Between the floor and deck of a small indoor rover, 35 mm apart and each 5 mm thick, stands a 150 mm long side wall that also holds the main switch and the charging socket. Measured from its front end and the floor's top, both plates have 10.3 mm wide, 5 mm deep edge notches at 8 and 142 mm, and M3 screws entering at 31 and 119 mm, 2.5 mm in from the outer face. The switch, with a 21 x 15 mm rim, is centred at 58 along and 21 up on a plate behind the wall with M3 screws 33 mm apart, and should not stick out to be knocked; the socket, at 95 along and 22 up, has an M12 neck with flats 11 mm apart and must not turn when plugged. The deck brings only a few newtons, and one wall is made a year.

The screws enter 2.5 mm from the outer face, so a 5 mm plate puts them in the middle of its thickness. I cut it from acrylic on the laser, which makes the outline and every opening in one go.

Tapping acrylic edgeways would split it. Each screw gets a T-slot instead: a 3.3 mm channel, 8 mm deep, with a pocket for a plain M3 nut 3 mm from the edge. A 12 mm screw through a 5 mm plate ends 1 mm short of the slot's bottom. Tabs 10 mm wide fill the notches at both ends and take the lengthways and inward loads off the screws. Outward the notches are open, so when the charging plug is pulled out, only the screws' clamping holds the wall. Tightened to 0.15 N m, each clamps with about 0.15 / (0.2 x 0.003) = 250 N, and at a friction of 0.2 the four hold 200 N, far more than a plug's pull. The tabs' corners are chamfered 0.6 mm, because the deck has to find all of them at once.

The switch's window is 23 x 17 mm, 1 mm clear all round the rim, so the switch sits sunk within the wall's thickness. The socket's hole copies its neck with 0.3 mm of play, and the two flats keep it from turning.

The part in FreeCAD (millimetres):

```python
"""Right wall."""

import FreeCAD as App
import Part
from FreeCAD import Vector

T = 5
LENGTH = 150
HEIGHT = 45
WALL_H = HEIGHT - 2 * T
PLAY = 0.3  # of a tab, nut or screw in its slot
TAB_W = 10
TAB_LEAD_IN = 0.6
TAB_X = (8, LENGTH - 8)
SCREW_X = (31, LENGTH - 31)
M3_CUT = 3.6  # the smallest hole that the laser cuts in these plates
NUT_POCKET = (5.5 + PLAY, 2.4 + PLAY)  # T-slot for an ISO 4032 M3 nut
NUT_SUNK = 3  # from the plate's edge to the nut
T_SLOT_DEPTH = 8
JACK_AT = (95, 22)  # along and up the wall
JACK_NECK = (12, 14)  # M12 x 1
JACK_FLATS = 11
SWITCH_AT = (58, 21)  # along and up the wall
SWITCH_SCREWS = 33
SWITCH_WINDOW = (23, 17)


def t_slot():
    """A screw's channel with a nut's pocket, running up from an edge at y = 0."""
    width = 3 + PLAY
    channel = Part.makeBox(width, T_SLOT_DEPTH, T, Vector(-width / 2, 0, 0))
    pocket = Part.makeBox(*NUT_POCKET, T, Vector(-NUT_POCKET[0] / 2, NUT_SUNK, 0))
    return channel.fuse(pocket).removeSplitter()


def tab_pair(x):
    """A strip across the wall whose two ends are tabs with chamfered corners."""
    x0, x1 = x - TAB_W / 2, x + TAB_W / 2
    y0, y1 = (WALL_H - HEIGHT) / 2, (WALL_H + HEIGHT) / 2
    c = TAB_LEAD_IN
    points = [
        (x0 + c, y0), (x1 - c, y0), (x1, y0 + c), (x1, y1 - c),
        (x1 - c, y1), (x0 + c, y1), (x0, y1 - c), (x0, y0 + c),
    ]
    profile = Part.makePolygon([Vector(px, py, 0) for px, py in points + points[:1]])
    return Part.Face(profile).extrude(Vector(0, 0, T))


def wall_outline():
    slot = t_slot()
    outline = Part.makeBox(LENGTH, WALL_H, T)
    outline = outline.multiFuse([tab_pair(x) for x in TAB_X]).removeSplitter()
    slots = [
        slot.rotated(Vector(0, 0, 0), Vector(0, 0, 1), turn).translated(Vector(x, y, 0))
        for x in SCREW_X
        for y, turn in ((0, 0), (WALL_H, 180))
    ]
    return outline.cut(slots)


def jack_section(play=0):
    """The charging socket's neck: two flats keep it from turning."""
    flats = JACK_FLATS + play
    neck = Part.makeCylinder((JACK_NECK[0] + play) / 2, T)
    return neck.common(Part.makeBox(2 * JACK_NECK[0], flats, T, Vector(-JACK_NECK[0], -flats / 2, 0)))


def switch_window():
    width, height = SWITCH_WINDOW
    window = Part.makeBox(width, height, T, Vector(SWITCH_AT[0] - width / 2, SWITCH_AT[1] - height / 2, 0))
    return window.makeFillet(2, [e for e in window.Edges if e.BoundBox.ZLength > T / 2])


outline, jack = wall_outline(), jack_section(PLAY)
openings = [switch_window(), jack.translated(Vector(*JACK_AT, 0))]
for side in (-1, 1):
    screw_at = Vector(SWITCH_AT[0] + side * SWITCH_SCREWS / 2, SWITCH_AT[1], 0)
    openings.append(Part.makeCylinder(M3_CUT / 2, T, screw_at))
wall = outline.cut(openings).removeSplitter()

result = wall
Part.show(result)
```
